- Front half of a small tilting camera housing on a toy quadcopter. It holds the camera module square and carries the tilt pivots.
- Datum: centre of the tilt axis; x along that axis, z along the view.
- Module: lens 5.6 mm across and 2.6 long, in front of a block 8 x 8 x 2.6.
- Window: clear film 9.8 x 7.4 x 0.5, corners 2.2.
- Back half: meets this one at z = 0; outline 14.4 x 11.4, corners 3.5, with half-round seats of 3.16 mm for the pivots.
- Cheeks at both sides: inner faces at x = ±7.4. Each has a counterbore 4.7 mm across and 1.3 deep, then a bore of 3.3 that ends at x = ±10.4.
- A rubber ring, 3.0 inside with 1.0 cord, sits in each counterbore and must be squeezed by about a fifth.
- Turned by fingertip against about 5 mN m. Indoor use, light knocks.
- Yearly need: 100,000.

Lens, window and pivots must agree with each other, so this half carries all three in one ABS moulding, parted through the pivots.

The pivots are stubs of 3.1 mm. In a 4.7 mm counterbore they leave 0.8 mm for the 1.0 mm cord, which gives the 20 % squeeze. They end at x = ±10.2, 0.2 mm short of the bores' ends.

The window lies flush in a recess at the front, z = 7.2. Behind it 1.2 mm of wall remains, and the lens stops against that at z = 5.5. The opening widens forward from 4.1 to 6.0 mm to keep out of the view.

A collar bored to 5.66 mm centres the lens. Six ribs stand 0.05 to 0.07 mm off the block and keep it from turning; chamfered ends guide it in. Ribs do this with less plastic than a solid pocket, and the outer wall stays near 1 mm. The outer front edge has a 1.2 mm chamfer.

The two ribs at x = 0 run inward to y = ±3.5 between z = 4.3 and 5.5, so that they join the collar. If they ended short of it like the other four, they would stand only 0.17 to 0.21 mm off the collar, over its full height of 1.2 mm. The mould would need a steel fin that thin in each gap, and it would soon bend or break. The collar's bore stays clear, and so does the block, whose front lies at z = 2.9.

The model, in CadQuery:

```python
"""Camera front."""

import cadquery as cq

WALL = 1.0
RIB = 1.2
DRAFT = 1.0
LEAST_DRAFT = 0.6
GLUE_GAP = 0.06
CAMERA_WIDTH = 14.4
CAMERA_HEIGHT = 11.4
CAMERA_CORNER = 3.5
CAMERA_FRONT = 7.2
STUB_D = 3.1
STUB_END = 10.2
WINDOW = (9.8, 7.4, 2.2)
WINDOW_THICK = 0.5
LENS_D = 5.6
SENSOR = (8.0, 8.0, 2.6)
SIDES = (1, -1)


def centred(width, height, radius):
    return cq.Sketch().rect(width, height).vertices().fillet(radius)


def level(z):
    return cq.Workplane("XY", origin=(0, 0, z))


LENS_SEAT = CAMERA_FRONT - WINDOW_THICK - RIB

part = (
    level(0)
    .placeSketch(centred(CAMERA_WIDTH, CAMERA_HEIGHT, CAMERA_CORNER))
    .extrude(CAMERA_FRONT, taper=DRAFT)
    .faces(">Z")
    .edges()
    .chamfer(1.2)
)

gap = WALL + 0.05
cavity = (
    level(0)
    .placeSketch(centred(CAMERA_WIDTH - 2 * gap, CAMERA_HEIGHT - 2 * gap, CAMERA_CORNER - gap))
    .extrude(LENS_SEAT, taper=DRAFT)
    .faces(">Z")
    .edges()
    .chamfer(0.4)
)
window = (
    level(CAMERA_FRONT)
    .placeSketch(centred(WINDOW[0] + 0.2, WINDOW[1] + 0.2, WINDOW[2] + 0.1))
    .extrude(-WINDOW_THICK, taper=DRAFT)
)
opening = level(CAMERA_FRONT - WINDOW_THICK).circle(6.0 / 2).extrude(-RIB, taper=38)
part = part.cut(cavity).cut(window).cut(opening)

# a collar centres the lens, and six ribs square the sensor's holder
collar = level(LENS_SEAT).circle((LENS_D + 2.1) / 2).extrude(-1.2, taper=DRAFT)
lens_r = (LENS_D + GLUE_GAP) / 2
lens_bore = (
    cq.Workplane("XZ")
    .polyline([
        (0, LENS_SEAT - 1.2),
        (lens_r + 0.3, LENS_SEAT - 1.2),
        (lens_r, LENS_SEAT - 0.9),
        (lens_r, LENS_SEAT),
        (0, LENS_SEAT),
    ])
    .close()
    .revolve(360, (0, 0), (0, 1))
)
part = part.union(collar).cut(lens_bore)

near, far = SENSOR[0] / 2 + 0.02, (CAMERA_WIDTH / 2 - 0.6, CAMERA_HEIGHT / 2 - 0.6)
rib_top = LENS_SEAT + 0.2
side_ribs = (
    level(rib_top)
    .rarray(near + far[0] - 0.3, 2 * 2.2, 2, 2)
    .rect(far[0] - 0.3 - near, 1.3)
    .extrude(0.8 - rib_top, taper=LEAST_DRAFT)
    .faces("<Z")
    .edges()
    .chamfer(0.25)
)
end_ribs = (
    level(rib_top)
    .rarray(1, near + far[1], 1, 2)
    .rect(1.3, far[1] - near)
    .extrude(0.8 - rib_top, taper=LEAST_DRAFT)
    .faces("<Z")
    .edges()
    .chamfer(0.25)
)
# joins the rib to the collar; a slot there would need too thin a fin in the mould
joints = (
    level(rib_top)
    .rarray(1, 3.5 + near + 0.3, 1, 2)
    .rect(1.3, near + 0.3 - 3.5)
    .extrude(LENS_SEAT - 1.2 - rib_top, taper=LEAST_DRAFT)
)
part = part.union(side_ribs).union(end_ribs).union(joints)

stub_start = CAMERA_WIDTH / 2 - WALL
for s in SIDES:
    stub = (
        cq.Workplane("YZ", origin=(s * stub_start, 0, 0))
        .circle(STUB_D / 2)
        .extrude(s * (STUB_END - stub_start))
        .faces(">X" if s > 0 else "<X")
        .edges()
        .chamfer(0.3)
    )
    part = part.union(stub)

result = part
```
